A punch's cutter hub turns behind a 2 mm steel cheek and must click into place. This part supplies the click from outside the cheek.

- Datum: the hub's axis, with x running through the point of contact.
- The hub's face lies 0.2 mm behind the cheek. At x = 12.4 it has radial V grooves with 45° sides, 1.1 mm deep for work and 0.8 mm deep for storage.
- The cheek has a window there, 3.6 mm along x and 4.2 mm along y.
- An M4 tapped hole in the cheek at (4.5, -36.7) takes a pan-head screw with an 8 mm head.
- It should press with at least 2 N in every groove, yet let the hub be turned by finger.
- It carries no cutting load.
- Dry indoor use; 100,000 a year.

One strip can be both spring and catch, so this is a leaf of 0.8 mm spring steel, stamped in a progressive die along the rolling direction and blackened.

It lies flat under the screw and rises from y = -31. Its end bends down through the window. The bends have a 3.2 mm inside radius, four times the thickness. The tip is 3.2 mm wide, which leaves 0.2 mm a side in the window. Its square end touches both sides of a V, so it has no slack there.

The hub holds the leaf 3.5° off the cheek in a storage groove, a lift of 31 x tan 3.5° = 1.9 mm. A working groove is 0.3 mm deeper and still leaves 1.6 mm. The tapered blade bends like an even strip about 8.5 mm wide, with I = 8.5 x 0.8³ / 12 = 0.36 mm⁴, so the force is 3 x 206,000 x 0.36 x 1.6 / 31³ = 12 N. The blade also gives a little at the screw and twists, so I estimate 9 to 12 N there, to be tested.

The blade is about 11 mm wide near the screw and narrows toward the tip, as the bending moment does.

The model, in OpenSCAD:

```openscad
// Detent leaf.

$fn = 96;

PLAY = 0.2;  // between walls, and on the diameter of a pivot
HUB_AT = [17, 51, 0];
SCREW_AT = [13.8, 14.2, 0];
SHEET = 2;
PARK_DEPTH = 0.8;
DETENT_ANGLE = -12;
DETENT_R = 12.4;
DETENT_W = 3.2;
LEAF_T = 0.8;
LEAF_R = 3.2;
LEAF_RISE = 8;
LEAF_KNEE = -14.5;
// flat when free, it is held so many degrees off the cheek by the hub, from this y beside the screw
LEAF_LIFT = 3.5;
LEAF_ROOT = -31;
LEAF_TIP = SHEET + PLAY + PARK_DEPTH - LEAF_T / 2;  // below the cheek's face
LEAF = [
    [DETENT_R - DETENT_W / 2, 1, 0],
    [DETENT_R - DETENT_W / 2, -5, 1],
    [9.1, -6.9, 3],
    [3.9, -10.8, 2],
    [-1.6, -37.3, 2],
    [6.3, -47.4, 2],
    [9.9, -46.5, 2],
    [11.3, -28, 40],
    [9.2, -13.5, 8],
    [DETENT_R + DETENT_W / 2, -7.6, 3],
    [DETENT_R + DETENT_W / 2, 1, 0],
];
M4_CLEAR = 4.3;

function xy(corner) = [corner[0], corner[1]];
function unit(v) = v / norm(v);
function reversed(list) = [for (i = [len(list) - 1 : -1 : 0]) list[i]];

// The points that round a corner (x, y, radius), one per degree of its turn.
function rounded(before, corner, after) =
    let (
        r = corner[2],
        along = unit(xy(corner) - xy(before)),
        onward = unit(xy(after) - xy(corner)),
        heading = atan2(along[1], along[0]),
        turn = atan2(cross(along, onward), along * onward),
        side = sign(turn) * r,
        start = xy(corner) - along * r * tan(abs(turn) / 2),
        centre = start - side * [sin(heading), -cos(heading)],
        steps = max(1, ceil(abs(turn)))
    )
    r == 0
        ? [xy(corner)]
        : [for (i = [0 : steps])
            let (a = heading + turn * i / steps)
            centre + side * [sin(a), -cos(a)]];

// A flat face through corners (x, y, radius).
module outline(corners) {
    n = len(corners);
    polygon([
        for (i = [0 : n - 1])
            each rounded(corners[(i + n - 1) % n], corners[i], corners[(i + 1) % n])
    ]);
}

// The corners of the strip's side, d above its middle: it rises from the screw, and its tip is bent down into a seat of the hub.
function leaf_side(d) =
    let (
        knee = LEAF_T / 2 + (LEAF_KNEE - LEAF_ROOT) * tan(LEAF_LIFT),
        bends = [  // y, z, and the slopes before and after
            [LEAF_ROOT, LEAF_T / 2, 0, LEAF_LIFT],
            [LEAF_KNEE, knee, LEAF_LIFT, LEAF_RISE],
            [0, knee - LEAF_KNEE * tan(LEAF_RISE), LEAF_RISE, -90],
        ]
    )
    [
        [-50, LEAF_T / 2 + d, 0],
        for (bend = bends)
            let (
                before = bend[2],
                after = bend[3],
                middle = (before + after) / 2,
                reach = d / cos((after - before) / 2),
                radius = LEAF_R + LEAF_T / 2 + (after < before ? d : -d)
            )
            [bend[0] - reach * sin(middle), bend[1] + reach * cos(middle), radius],
        [d, -LEAF_TIP, 0],
    ];

strip = concat(leaf_side(-LEAF_T / 2), reversed(leaf_side(LEAF_T / 2)));

module plan() {
    translate([0, 0, -5])
        linear_extrude(10)
            outline(LEAF);
}

module screw_hole() {
    rotate([0, 0, -DETENT_ANGLE])
        translate(SCREW_AT - HUB_AT)
            cylinder(d = M4_CLEAR, h = 10, center = true);
}

difference() {
    intersection() {
        translate([-20, 0, 0])
            rotate([90, 0, 90])
                linear_extrude(40)
                    outline(strip);
        plan();
    }
    screw_hole();
}
```
